Two equal rods carry an outlet head and let it slide by hand through a fixed block. Datum: the rod's foot, z up, with the head 9 mm below its highest position.
- Block: z 17.5 to 51.5 mm, with guide bores of 4.1 mm from z 23.5 mm up. Travel is 9 mm up and 51 mm down. An M4 thumbscrew in the block, at z 45.5 mm, presses on the rod that has the leaf spring and holds the head at its height.
- Foot: it stands in a plate's slot, 3.02 mm wide and 0.7 mm deep, which sets its angle. An M2 countersunk screw holds it from below.
- On one rod a leaf spring lies flat, 1.5 mm from the axis, z 2.5 to 8.5 mm, with an M2 screw at z 5.5 mm. Its top edge is the upper stop.
- On the other rod a retaining clip for a 3.2 mm groove is the lower stop.
- Top: a cross-piece on an M2 screw. A coil spring under it needs 18 mm above the block at the lowest position.
- Splashed with buffer; 2,000 a year.

The length adds up from the stack: 8.5 mm to the leaf's edge, 9 mm of upward travel, 34 mm of block, 51 mm of downward travel and 18 mm for the spring, together 120.5 mm.

Bright 4 mm stainless bar already has the running surface, so only the ends and one groove are turned. Each end gets an M2 thread, 2.8 mm deep at the foot and 5 mm at the top.

Two flats at the foot leave 3.0 mm, which drops into the 3.02 mm slot and fixes the rod's angle. One flat runs on to z 8.7 mm as a bed for the leaf spring, with a cross hole for its screw. Both flats are milled in one set-up, so the leaf points where the slot says.

The groove for the lower stop lies at z 102.5 mm. Each rod uses only some of these features, but one part for both places can't be mixed up.

The part in FreeCAD (millimetres):

```python
"""Slide rod. Heights are those in the whole product: the rod's foot, z 0 in the brief, lies at z 367.5 here."""

import math
import FreeCAD as App
import Part
from FreeCAD import Vector


def tan(degrees):
    return math.tan(math.radians(degrees))


SLIDE_DOWN, SLIDE_UP = 51, 9
NOSE_LOW = 385
BLOCK_TOP = 419
ROD_FOOT = 367.5
ROD_TOP = 488
ROD_R = 2
PLATE_TOP = 368.2
ROD_FLAT = 1.5
ROD_OUTSIDE, ROD_GROOVE, ROD_THREADS = [(ROD_R, ROD_FOOT, 0.2), (ROD_R, ROD_TOP, 0.2)], (1.6, BLOCK_TOP + SLIDE_DOWN, 0.7), (2.8, 5)
CLIP_Z = (NOSE_LOW - SLIDE_UP - 6, NOSE_LOW - SLIDE_UP)
ROD_FLATS = [(1, CLIP_Z[1] + 0.2), (-1, PLATE_TOP + 0.2)]        # side, top
CLIP_SCREW_Z = sum(CLIP_Z) / 2
THREAD_PITCH = {2: 0.4, 2.5: 0.45, 3: 0.5, 4: 0.7, 4.826: 0.794, 5: 0.8, 6: 1}
TAP_DRILL = {2: 1.6, 2.5: 2.05, 3: 2.5, 4: 3.3, 4.826: 4.1, 5: 4.2, 6: 5}
UP, DOWN = Vector(0, 0, 1), Vector(0, 0, -1)


def ring(inner, outer, z0, z1):
    height = z1 - z0
    base = Vector(0, 0, z0)
    return Part.makeCylinder(outer, height, base).cut(Part.makeCylinder(inner, height, base))


def groove(root, z, width):
    return ring(root, root + 5, z, z + width)


def drilled(place, way, d, depth, point=140):
    """A hole from place along way, ending in the drill's point."""
    shank = Part.makeCylinder(d / 2, depth, place, way)
    tip = Part.makeCone(d / 2, 0.01, d / 2 / tan(point / 2), place + way * depth, way)
    return shank.fuse(tip)


def tapped(place, way, size, depth):
    """Blind threads, with the tap drill running on for three pitches."""
    drill = drilled(place, way, TAP_DRILL[size], depth + 3 * THREAD_PITCH[size])
    return drill.fuse(Part.makeCylinder(size / 2, depth, place, way)).removeSplitter()


rod = Part.makeCylinder(ROD_R, ROD_TOP - ROD_FOOT, Vector(0, 0, ROD_FOOT))
for _, z, edge in ROD_OUTSIDE:
    rod = rod.makeChamfer(edge, [e for e in rod.Edges if abs(e.CenterOfMass.z - z) < 1e-4])
rod = rod.cut(groove(*ROD_GROOVE))
rod = rod.cut(tapped(Vector(0, 0, ROD_FOOT), UP, 2, ROD_THREADS[0]))
rod = rod.cut(tapped(Vector(0, 0, ROD_TOP), DOWN, 2, ROD_THREADS[1]))
for side, top in ROD_FLATS:
    corner = Vector(side * (ROD_FLAT + 1) - 1, -ROD_R, ROD_FOOT)
    rod = rod.cut(Part.makeBox(2, 2 * ROD_R, top - ROD_FOOT, corner))
rod = rod.cut(Part.makeCylinder(1, 2 * ROD_R, Vector(ROD_FLAT, 0, CLIP_SCREW_Z), Vector(-1, 0, 0)))

result = rod.removeSplitter()
Part.show(result)
```
